An electrician must be able to open this lid on site with a plain bar, and a gas explosion inside must not. It closes the terminal chamber of a flameproof solenoid, which is also hosed down (IP66).

Datum: the chamber's end face, 50 mm across. Behind it the housing has a plain bore of 44.4 mm, 2.6 mm deep, then an M44 x 1.5 thread down to 12.2 mm. At least five full threads must engage. The terminals reach up to 6 mm below the end face, and their tops lie within 16 mm of the axis; leave room for wires above them.

An M4 grub screw in a lug on the housing presses on the lid's rim, 1.8 mm outside the end face; the lug's inner side is 26.5 mm from the axis. Take 15 bar as the explosion pressure. The housing is stainless 316, and the air may be corrosive. 3,000 lids a year.

The flame joint is the thread, so I start there. The spigot is 11 mm long. Behind the housing's plain bore, 7.9 mm of it engage, just over five turns.

A groove of 42 mm under the rim holds a 1.5 mm O-ring. The plain bore leaves it 1.2 mm, a squeeze of 20%.

The lid is investment cast in 316, like its surroundings, because lugs and hollow then come almost for nothing; spigot, groove and thread are turned. But 316 on 316 galls, and a dry thread could seize and shut the electrician out. So we grease it before the lid first goes on, with a non-setting, non-corrosive grease that is approved for flame joints and harmless to the O-ring. The valve's instructions name the grease, and tell the electrician to wipe the thread clean and grease it again at each opening.

The hollow is 36 mm across and clears the terminals. It leaves a 4 mm wall: with a freely supported edge, 15 bar gives 1.24 x 1.5 x 18²/4² = 38 MPa.

The rim is 50 mm across and 7 thick, so it passes the lug by 1.5 mm and gives the grub screw a plain band to bite on.

Two lugs, 6 mm high with 6.5 mm between them, take a 6 mm bar. Rounds of 0.75 mm blend them into the top.

The model, in FreeCAD:

```python
"""Lid."""

import FreeCAD as App
import Part
from FreeCAD import Vector

CHAMFER = 0.5
BLEND = 1
CHAMBER_D = 50
M44 = 44  # lid thread M44 x 1.5, greased against galling
LID_T, GRIP_D, GRIP_SLOT, GRIP_H, GRIP_BLEND = 7, 20.5, 6.5, 6, 0.75
LID_SPIGOT, LID_LEAD, LID_GROOVE_D, LID_GROOVE_W, LID_HOLLOW, LID_HOLLOW_R, LID_WALL = 11, 0.9, 42, 2, 36, 2, 4


def circles_at(shape, z):
    return [
        e for e in shape.Edges
        if isinstance(e.Curve, Part.Circle) and abs(e.CenterOfMass.z - z) < 0.01
    ]


grips = Part.makeCylinder(GRIP_D / 2, LID_T + GRIP_H - LID_WALL, Vector(0, 0, LID_WALL))
grips = grips.cut(
    Part.makeBox(2 * GRIP_D, GRIP_SLOT, 2 * (LID_T + GRIP_H), Vector(-GRIP_D, -GRIP_SLOT / 2, 0))
)
grips = grips.makeFillet(
    GRIP_BLEND, [e for e in grips.Edges if e.CenterOfMass.z > LID_WALL + 0.01]
)

# half section of the lid, from the roof of the hollow round to the top
section = [
    (0, LID_T - LID_WALL),
    (LID_HOLLOW / 2, LID_T - LID_WALL),
    (LID_HOLLOW / 2, -LID_SPIGOT),
    (M44 / 2 - LID_LEAD, -LID_SPIGOT),
    (M44 / 2, -LID_SPIGOT + CHAMFER),
    (M44 / 2, -LID_GROOVE_W),
    (LID_GROOVE_D / 2, -LID_GROOVE_W),
    (LID_GROOVE_D / 2, 0),
    (CHAMBER_D / 2 - CHAMFER, 0),
    (CHAMBER_D / 2, CHAMFER),
    (CHAMBER_D / 2, LID_T),
    (0, LID_T),
]
points = [Vector(x, 0, z) for x, z in section]
lid = Part.Face(Part.makePolygon(points + points[:1]))
lid = lid.revolve(Vector(0, 0, 0), Vector(0, 0, 1), 360)
lid = lid.makeFillet(BLEND, circles_at(lid, LID_T))
lid = lid.makeFillet(LID_HOLLOW_R, circles_at(lid, LID_T - LID_WALL))

# the grips, blended into the top of the lid
lid = lid.fuse(grips).removeSplitter()
foot = App.BoundBox(-GRIP_D, -GRIP_D, LID_T - 0.1, GRIP_D, GRIP_D, LID_T + 0.1)
lid = lid.makeFillet(GRIP_BLEND, [e for e in lid.Edges if foot.isInside(e.BoundBox)])

result = lid
Part.show(result)
```
